Each steered fork on our robot reports its angle through a magnet that turns under a fixed sensor. This part holds the magnet; eight are needed a year.

It sits on a 32 mm round cap on top of the fork. Datum is the centre of the cap's top face. The cap has a central recess, 11 mm across, with a bolt head whose top is 2 mm below the datum. Two M3 threads, 6 mm deep, lie on an 11 mm radius at 195° and 345°.

The sensor's face is 7 mm above the datum. The magnet is a disc, 10 mm across and 2.5 mm thick, magnetised across its diameter. Its top must be 2 mm below the sensor and centred on the fork's axis.

Mechanics take off the sensor with its plate, which covers the screws, then remove the part to reach the bolt, and the angle reading must be unchanged afterwards. Loads are only vibration. Do not disturb the magnetic field.

Centring, height and a repeatable angle settle this part. It is turned from 6061-T6, which is not magnetic.

A spigot of 10.9 mm diameter and 1.5 mm length enters the cap's 11 mm recess and centres the carrier. It ends 0.5 mm above the bolt head. The body is 5 mm thick, so its top lies 2 mm under the sensor.

The magnet is glued into a pocket 10.1 mm across and 2.5 mm deep, flush with the top. Metal remains below it, so it cannot drop onto the bolt.

The two screw holes are 150° apart, not opposite each other. Turned by half a revolution, the carrier no longer fits the threads, so it goes back one way only. That does not settle the fine angle: the 3.4 mm holes leave the M3 screws 0.2 mm of play each way, or 1° at the 11 mm radius. The countersunk heads take up part of it, but the refitted sensor plate adds play of its own. The part alone therefore does not keep the reading unchanged. After each refit, the sensor's zero must be set again with the wheel straight ahead.

Both holes are countersunk to 6.75 mm, which keeps the M3 heads out of the 2 mm gap. The screws are M3 x 10 in stainless steel 304, as ordinary steel so near the magnet would distort its field; they reach 5 mm into the 6 mm threads. About 2.6 mm of metal stays between countersink and pocket.

The model, in CadQuery:

```python
"""Magnet carrier."""

from math import cos, radians, sin
import cadquery as cq

CLEAR = {3: 3.4, 4: 4.5, 5: 5.5, 6: 6.6, 8: 9}
LEAD_IN = 0.3


def polar(radius, angle):
    return (radius * cos(radians(angle)), radius * sin(radians(angle)))


CAP_D = 32
CAP_RECESS = 11
MAGNET_D, MAGNET_T = 10, 2.5  # a solid disc: 68 to 50 mT at the angle sensor's chip, 3 to 4 above it
CARRIER_T = 5  # the magnet's carrier comes off for the headset's bolt, and its uneven screws let it back one way only
SPIGOT_T = 1.5
CARRIER_SCREWS = [polar(11, a) for a in (195, 345)]

piece = (
    cq.Workplane("XY")
    .circle(CAP_D / 2)
    .extrude(CARRIER_T)
    .edges("%CIRCLE")
    .chamfer(LEAD_IN)
)

spigot = (
    cq.Workplane("XY")
    .circle((CAP_RECESS - 0.1) / 2)
    .extrude(-SPIGOT_T)
    .edges("<Z")
    .chamfer(LEAD_IN)
)

result = (
    piece.union(spigot)
    .faces(">Z")
    .workplane(origin=(0, 0, CARRIER_T))
    .hole(MAGNET_D + 0.1, MAGNET_T)
    .faces(">Z")
    .workplane(origin=(0, 0, CARRIER_T))
    .pushPoints(CARRIER_SCREWS)
    .cskHole(CLEAR[3], 6.75, 90)
)
```
